- Gives a firm seat to the middle of a belt-driven cross shaft and its servo, on a floor of 3 mm steel sheet.
- Datum: the shaft's axis (y = 0) and the middle of its reducer belt (x = 0, along the shaft).
- Two pillow blocks stand at x = ±95, each held by M10 bolts at y = ±47.5. Their feet are 38 x 127 mm, and the shaft runs 30.2 above them.
- The pulley between them has a rim of 41.1 mm radius, from x = -9 to 10. The floor is already open beneath it.
- The motor bracket's foot covers x = -65 to -20 and y = 29 to 93, with two M6 screws at x = -48.75, y = 42.8 and 78.8.
- The floor is flat from y = -73 to 97.
- Belt pull reaches 300 N and reverses often.
- 150 a year.

Three millimetres of floor would give an M10 bolt two turns of thread. A 9.53 mm plate gives six, and it ties bearings and motor together so that belt pull doesn't flex the sheet between them. It is S235, laser cut, tapped and welded to the floor.

The plate measures 240 x 165 mm. It runs 25 mm past each pillow block's centre, and from y = -70 to 95, which takes in the motor bracket and stays on the flat of the floor.

The pulley's rim reaches 41.1 mm below the axis but the plate's top is only 30.2 below, so the rim would foul. A 34 x 76 mm window clears it: the rim cuts the top surface over a length of 56 mm. The window's corners have 5 mm radii. Four M10 and two M6 threads complete it.

CAD program (FreeCAD, mm):

```python
"""Drive pad."""

import math

import FreeCAD as App
import Part
from FreeCAD import Vector

SLAB_T = 9.53
REDUCER_CENTRES, MOTOR_HEIGHT, MOTOR_FACE = 91.45, 98.5, 24.75  # a 350-5M belt; the servo's axis above its foot and its face from the belt's middle
BRACKET_SCREWS = ((-18, -24), (18, -24))
AXLE_H = 30.2
MOTOR_OFF = math.sqrt(REDUCER_CENTRES**2 - (MOTOR_HEIGHT - AXLE_H) ** 2)
PILLOW_PITCH = 95
PILLOW_X = (95, 1092)


def block(xs, ys, zs):
    return Part.makeBox(xs[1] - xs[0], ys[1] - ys[0], zs[1] - zs[0], Vector(xs[0], ys[0], zs[0]))


def holes(centres, d, start, end):
    return [Part.makeCylinder(d / 2, end - start, Vector(x, y, start)) for x, y in centres]


def window(centre, size, start, end, radius):
    x, y = centre
    w, h = size
    box = block((x - w / 2, x + w / 2), (y - h / 2, y + h / 2), (start, end))
    corners = [e for e in box.Edges if e.BoundBox.ZLength > (end - start) / 2]
    return box.makeFillet(radius, corners)


def grid(centre, pitch, count):
    return [(centre[0] + pitch[0] * (i - (count[0] - 1) / 2), centre[1] + pitch[1] * (j - (count[1] - 1) / 2)) for i in range(count[0]) for j in range(count[1])]


slab = block((-PILLOW_X[0] - 25, PILLOW_X[0] + 25), (-70, 95), (0, SLAB_T))
cuts = [window((3, 0), (34, 76), 0, SLAB_T, 5)]
cuts += holes(grid((0, 0), (2 * PILLOW_X[0], PILLOW_PITCH), (2, 2)), 10, 0, SLAB_T)
cuts += holes([(v - MOTOR_FACE, MOTOR_OFF - u) for u, v in BRACKET_SCREWS], 6, 0, SLAB_T)

result = slab.cut(cuts).removeSplitter()
Part.show(result)
```
